- Junction box riding on a robot's forearm; every gram is swung. 300 a year.
- Datum: centre of its flat foot; x forward, z up.
- Foot: four M5 screws at (±14, −4) and (±28, −28).
- Lid on a gasket: flat face at z = 118, M4 screws at x, y = ±43.8.
- Fittings, with thread and seat diameter:
  - y− wall: M32 at x 0, z 93, Ø49; M12 at x 0, z 18, Ø20
  - x+ wall: M20 at y −12, z 79, Ø32; M16 at y 18, z 36, Ø24; M25 at y −12, z 25, Ø36
  - y+ wall: M25 at x −12, z 26, Ø36
- A conduit bracket screws to the y− wall: two M5 at x = ±15, z = 42.
- Inside: two plug blocks, with ears 69 and 49 mm apart, reachable from above and with leads passing below.
- Dust and dripping water stay out.

Fittings on three sides, threads and an inner shelf would take many joints in sheet metal. A sand casting in A356 has them in one light piece, and 300 a year carries the pattern.

The box is 101 mm square at its rim and tapers to about 97 mm at the foot, so it draws from the sand. The inside is 87 mm square. Its 14 mm corners leave metal for the lid's threads. Walls run from 7 mm at the top to under 5 mm at the bottom.

All fittings get spot-faced seats 47 mm from the centre, which leaves 3.5 mm of wall for their lock nuts. That is too thin for the bracket's threads, so a 5 mm pad inside brings the wall there to 8.5 mm.

The M32 fitting's seat ends at z = 117.5, which alone would leave a lip only 0.5 mm thick under the lid's gasket. It would break or bend up in milling, so the rim is first cut away over the middle 17 mm, down into the seat; the gasket keeps 3.5 mm of rim there. On either side of the cut the lip is at least 2 mm thick.

A 7 mm shelf, its top 60 mm up, fills only the y+ half. The plug blocks screw onto it, and leads pass its free edge to the lower glands.

CAD program (build123d, mm):

```python
"""Elbow box."""

import math
from functools import cache
from types import SimpleNamespace as Sizes
from build123d import *

def polar(radius, angle, about=(0, 0)):
    return about[0] + radius * math.cos(math.radians(angle)), about[1] + radius * math.sin(math.radians(angle))


def circle_of(count, radius, first=0):
    return [polar(radius, first + 360 * k / count) for k in range(count)]


DRAFT = 1.5
STOCK = 3
PITCH = {3: 0.5, 4: 0.7, 5: 0.8, 6: 1, 8: 1.25, 10: 1.5, 12: 1.75, 16: 2, 20: 2.5, 24: 3}
TAP_DRILL = {3: 2.5, 4: 3.3, 5: 4.2, 6: 5, 8: 6.8, 10: 8.5, 12: 10.2, 16: 14, 20: 17.5, 24: 21}
CLEARANCE = {3: 3.4, 4: 4.5, 5: 5.5, 6: 6.6, 8: 9, 10: 11, 16: 18}
POINT = 140
CUT = Mode.SUBTRACT


def turned(profile):
    """The solid that a closed (radius, z) profile sweeps about z."""
    return Solid.revolve(Face(Wire.make_polygon([(r, 0, z) for r, z in profile])), 360, Axis.Z)


def drill_point(d, angle=POINT):
    return d / 2 / math.tan(math.radians(angle / 2))


def drill_depth(size, depth):
    """How far the tap drill's full diameter goes for a blind thread."""
    return depth + 3 * PITCH[size]


def tapped(size, depth, angle=POINT):
    """A blind tapped hole, its mouth at the origin."""
    core, end = TAP_DRILL[size] / 2, drill_depth(size, depth)
    return turned([(0, 0), (size / 2, 0), (size / 2, -depth), (core, -depth), (core, -end), (0, -end - drill_point(2 * core, angle))])


def cut_at(plane, points, cutter):
    """Takes the cutter out of the part in hand at each point of the plane."""
    with Locations(*(plane.location * Pos(*p) for p in points)):
        add(cutter, mode=CUT)


def level(z, down=False):
    return Plane((0, 0, z), x_dir=(1, 0, 0), z_dir=(0, 0, -1 if down else 1))


def drafted(outline, parting, up, down, angle=DRAFT):
    """A flat outline drawn both ways from the parting."""
    face = outline.faces()[0]
    face = face if face.normal_at().Z > 0 else -face
    halves = [Solid.extrude_taper(face, (0, 0, up), angle)] if up else []
    halves += [Solid.extrude_taper(face, (0, 0, down), angle).mirror(Plane.XY)] if down else []
    return (halves[0].fuse(*halves[1:]) if halves[1:] else halves[0]).moved(Pos(0, 0, parting))


def disc(r, z0, z1, at=(0, 0)):
    return Solid.make_cylinder(r, abs(z1 - z0), Plane((*at, min(z0, z1))))


def edges_at(shape, z):
    return [e for e in shape.edges() if abs(e.bounding_box().min.Z - z) < 0.01 and abs(e.bounding_box().max.Z - z) < 0.01]


AIR_HOLE = 16
HOLE_PLAY = 0.4
ELBOW_BOX = Sizes(wide=101, high=118, inside=87, floor=5, seat=47, off_middle=20, shelf=(4, 53, 60))  # the shelf: its edge, underside and top
BOX_GASKET = Sizes(outside=(ELBOW_BOX.wide, ELBOW_BOX.wide, 6), window=(ELBOW_BOX.inside, ELBOW_BOX.inside, 14), holes=circle_of(4, 62, 45), screw=4)
BOX_HOLES = [(-14, -4), (14, -4), (28, -28), (-28, -28)]
CONDUIT_HOLE, GLAND_HOLE, TOOL_HOLE, SENSOR_GLAND_HOLE = 32, 25, 20, 12
RIM_NOTCH = (17, 3)  # width and depth of the cut in the rim, where the conduit fitting's seat would leave a thin lip
STAY_SEAT, STAY_BAND, STAY_SCREWS, STAY_PAD = ELBOW_BOX.seat, (32, 66), [(x, 42) for x in (-15, 15)], (46, 16, 5)  # the conduit bracket's seat on the y- wall, and the pad behind its threads


def box_port(way, across, height, hole, seat_d):
    """A fitting's seat on the wall that faces that way."""
    x, y = way
    return Sizes(way=way, hole=hole + HOLE_PLAY, seat_d=seat_d, face=Plane((x * ELBOW_BOX.seat + abs(y) * across, y * ELBOW_BOX.seat + abs(x) * across, height), x_dir=(-y, x, 0), z_dir=(x, y, 0)))


BOX_PORTS = Sizes(conduit=box_port((0, -1), 0, 93, CONDUIT_HOLE, 49), sensor=box_port((0, -1), 0, 18, SENSOR_GLAND_HOLE, 20), tool=box_port((1, 0), -12, 79, TOOL_HOLE, 32),
                  air=box_port((1, 0), 18, 36, AIR_HOLE, 24), wrist=box_port((1, 0), -12, 25, GLAND_HOLE, 36), elbow=box_port((0, 1), -12, 26, GLAND_HOLE, 36))
POWER_BLOCK = Sizes(size=(62, 16, 20), at=(0, 14), span=69)  # the motors' phases and brakes
SIGNAL_BLOCK = Sizes(size=(42, 14, 32), at=(0, 34), span=49)  # their encoders, in a shell of their own


def block_holes(block):
    return [(block.at[0] + a * block.span / 2, block.at[1]) for a in (-1, 1)]


@cache
def box_outside():
    with BuildSketch(mode=Mode.PRIVATE) as rim:
        RectangleRounded(*BOX_GASKET.outside)
    return drafted(rim.sketch, ELBOW_BOX.high, 2, ELBOW_BOX.high + 2, 1.05)


@cache
def box_room():
    edge, under, top = ELBOW_BOX.shelf
    with BuildPart() as room:
        with BuildSketch(level(ELBOW_BOX.floor)):
            RectangleRounded(*BOX_GASKET.window)
        extrude(amount=ELBOW_BOX.high + 2 - ELBOW_BOX.floor)
        with Locations((0, edge, under)):
            Box(ELBOW_BOX.wide, ELBOW_BOX.wide, top - under, align=(Align.CENTER, Align.MIN, Align.MIN), mode=CUT)
        fillet([e for z in (ELBOW_BOX.floor, under, top) for e in edges_at(room.part, z) if abs(e.center().Y - edge) > 0.01], 2)
        with BuildSketch(Plane.XZ.offset(ELBOW_BOX.inside / 2)), Locations((0, STAY_SCREWS[0][1])):
            SlotOverall(*STAY_PAD[:2])
        extrude(amount=-STAY_PAD[2], mode=CUT)
        fillet(room.faces().sort_by(Axis.Y)[0].inner_wires()[0].edges(), 2)
    return room.part


STAY_WALL = STAY_SEAT - ELBOW_BOX.inside / 2 + STAY_PAD[2]

with BuildPart() as box:
    add(box_outside())
    add(box_room(), mode=CUT)
    split(bisect_by=Plane.XY, keep=Keep.TOP)
    split(bisect_by=level(ELBOW_BOX.high), keep=Keep.BOTTOM)
    cut_at(level(0), BOX_HOLES, disc(CLEARANCE[5] / 2, 0, ELBOW_BOX.floor))
    cut_at(level(ELBOW_BOX.high), BOX_GASKET.holes, tapped(4, 10))
    cut_at(level(ELBOW_BOX.shelf[2]), block_holes(POWER_BLOCK) + block_holes(SIGNAL_BLOCK), disc(1.5, 0, ELBOW_BOX.shelf[1] - ELBOW_BOX.shelf[2]))
    with BuildSketch(Plane.XZ.offset(ELBOW_BOX.seat)), Locations((0, ELBOW_BOX.high)):
        Rectangle(RIM_NOTCH[0], 2 * RIM_NOTCH[1])
    extrude(amount=5, mode=CUT)
    for port in (BOX_PORTS.conduit, BOX_PORTS.sensor, BOX_PORTS.tool, BOX_PORTS.air, BOX_PORTS.wrist, BOX_PORTS.elbow):
        cut_at(port.face, [(0, 0)], disc(port.seat_d / 2, 0, 5) + disc(port.hole / 2, 0, -6))
    with BuildSketch(Plane.XZ.offset(STAY_SEAT)), Locations((0, STAY_BAND[0])):
        Rectangle(ELBOW_BOX.wide, STAY_BAND[1] - STAY_BAND[0], align=(Align.CENTER, Align.MIN))
    extrude(amount=STOCK, mode=CUT)
    cut_at(Plane.XZ.offset(STAY_SEAT), STAY_SCREWS, disc(2.5, 0, -STAY_WALL))

result = box.part
```
